Water must not follow the 9 mm rubber-jacketed grid lead into an inverter's AC plug, which has to meet IP67 at -40 to 65 °C. This part sits round the lead in a pocket at the end of the plug's threaded spigot: from the open end the pocket is 5 mm deep, 12.1 mm across at its mouth and 12.0 mm at its floor, which has a 9.8 mm hole for the lead. Beyond the open end stands a collet that takes the lead's pull, its hollow narrowing from 11.9 mm to 8.4 mm within 4.4 mm as a nut closes it; 300,000 plugs are built a year.

The seal has to press on two faces, the pocket and the jacket, and go on pressing for years. Silicone stays elastic over the whole temperature range, and a plain sleeve is easily moulded in rubber.

Its bore is 8.6 mm, 0.4 mm under the lead, and its outside 12.4 mm, 0.4 mm over the pocket. The free wall of 1.9 mm is thus squeezed into 1.5 mm, or 21%, at the pocket's floor and 18% at its mouth. It seals there before the nut is even tight.

The sleeve is 4 mm long, though the pocket is 5 mm deep, for rubber changes its shape, not its volume: squeezed, its 251 mm³ just fill the pocket's 252 mm³ round the lead. A 5 mm sleeve has 313 mm³ and would stand 1.2 mm out of the pocket, where its rim, wider than the collet's 11.9 mm mouth, could be pinched under the collet. Nor does it have a nose for the jaws to press onto the jacket. With one that ran 2.9 mm on into the collet and tapered from 12.4 to 10.6 mm, a 5 mm sleeve would have 447 mm³, and the pocket and the closed collet, slits included, leave only about 380 mm³ round the lead. The rest would be forced through the floor's hole into the plug, or keep the jaws from closing on the lead. The collet carries the pull, so the seal needs no ribs or flange.

CAD program (build123d, mm):

```python
"""AC seal. z = 0 is the spigot's root, 1 mm behind the pocket's floor; the pocket opens toward -z, its open end at z = -6."""

from build123d import *

AC_CABLE = 9
SQUEEZE = 0.4
AC_SEAL_SEAT = 1
AC_SEAL = 12
AC_SEAL_L = 4  # squeezed, it grows to the pocket's 5


def turned(profile):
    """A solid of revolution about z, from (diameter, z) corners."""
    with BuildPart() as part:
        with BuildSketch(Plane.XZ):
            Polygon(*[(d / 2, z) for d, z in profile], align=None)
        revolve(axis=Axis.Z)
    return part.part


def make_seal(d, seat, length, cable):
    """A plain sleeve, tight in the spigot and on the lead."""
    bore, end = cable - SQUEEZE, -seat - length
    return turned([(bore, -seat), (d + SQUEEZE, -seat), (d + SQUEEZE, end), (bore, end)])


result = make_seal(AC_SEAL, AC_SEAL_SEAT, AC_SEAL_L, AC_CABLE)
```
